The last intermediate gear of a toy's leg drive turns an output gear that a child can load until a clutch slips, at which point this gear passes 0.1 N m. It runs greased on a fixed 2 mm steel pin between bosses 10 mm apart; measured up from the lower one, the acetal output gear, 12.6 mm away, has 26 teeth of module 0.7 with a shift of −0.35 from 0.6 to 6.0 mm and a tip radius of 9.6 mm. The acetal gear that drives it, 10 mm away, has a pinion of 10 teeth, module 0.5 and shift +0.35 from 6.75 to 10.2 mm, with a wheel of 13.7 mm diameter above that, and the yearly need is 400,000.

Load sets the pinion. It has 12.6 × 2 / 0.7 − 26 = 10 teeth of module 0.7, so it carries 0.1 / 0.0035 = 29 N. Over the 5.4 mm of the output gear's width that gives about 25 MPa at the root. With module 0.5 teeth the same torque would give about twice that.

The wheel needs 10 × 2 / 0.5 − 10 = 30 teeth and is 15.7 mm across. It overlaps the output gear, so it starts at 6.75 mm, 0.75 mm above it. It ends at 9.8 mm, 0.4 mm under the driving gear's wheel; 0.2 mm of end play on each can just use that up.

The pinion is longer than its mate at the lower end, so end play doesn't uncover the teeth. Shifts of +0.35 and −0.35 match the mates.

Both neighbours are acetal, so this one is PA6. It is injection moulded in one piece along its axis, with a bore of 2.05 mm.

The part in CadQuery (millimetres):

```python
"""Third gear. z = 0 is midway between the bosses, 5 mm above the lower one."""

import math
import cadquery as cq

FINE, COARSE, SHIFT, BACKLASH = 0.5, 0.7, 0.35, 0.05  # modules; profile shift of the pinions; thinning of each tooth
PINION_TEETH = 10
THIRD_TEETH = 30
THIRD_Z, OUTPUT_Z = (1.75, 4.8), (-4.4, 1)  # lower and upper faces of the wheels: this gear, the output gear
GEAR_PLAY = 0.05
PIN_D = 2
LEAD_IN = 0.3  # chamfer in the mouth of the bore


def polar(r, angle):
    return r * math.cos(angle), r * math.sin(angle)


def teeth(module, count, shift, z0, z1):
    """Involute teeth of 20 degrees, the first on +x."""
    pitch, angle = module * count / 2, math.radians(20)
    base, root, tip = pitch * math.cos(angle), pitch + module * (shift - 1.25), pitch + module * min(shift + 1, 1.25)
    thick = module * (math.pi / 2 + 2 * shift * math.tan(angle)) - BACKLASH

    def flank(r, hand, k):
        roll = math.acos(min(base / r, 1))
        half = thick / (2 * pitch) + math.tan(angle) - angle - math.tan(roll) + roll
        return polar(r, hand * half + 2 * math.pi * k / count)

    middle = (base + tip) / 2
    outline = cq.Workplane("XY", origin=(0, 0, z0)).moveTo(*flank(root, -1, 0))
    for k in range(count):
        outline = (
            outline.lineTo(*flank(base, -1, k))
            .threePointArc(flank(middle, -1, k), flank(tip, -1, k))
            .lineTo(*flank(tip, 1, k))
            .threePointArc(flank(middle, 1, k), flank(base, 1, k))
            .lineTo(*flank(root, 1, k))
            .lineTo(*flank(root, -1, k + 1))
        )
    return outline.close().extrude(z1 - z0)


bottom = OUTPUT_Z[0] - 0.4

gear = (
    teeth(FINE, THIRD_TEETH, -SHIFT, *THIRD_Z)
    .union(teeth(COARSE, PINION_TEETH, SHIFT, bottom, THIRD_Z[0]))
    .faces(">Z")
    .workplane(origin=(0, 0, THIRD_Z[1]))
    .hole(PIN_D + GEAR_PLAY)
    .faces("<Z")
    .edges(cq.selectors.NearestToPointSelector((0, 0, bottom)))
    .chamfer(LEAD_IN)
)

result = gear
```
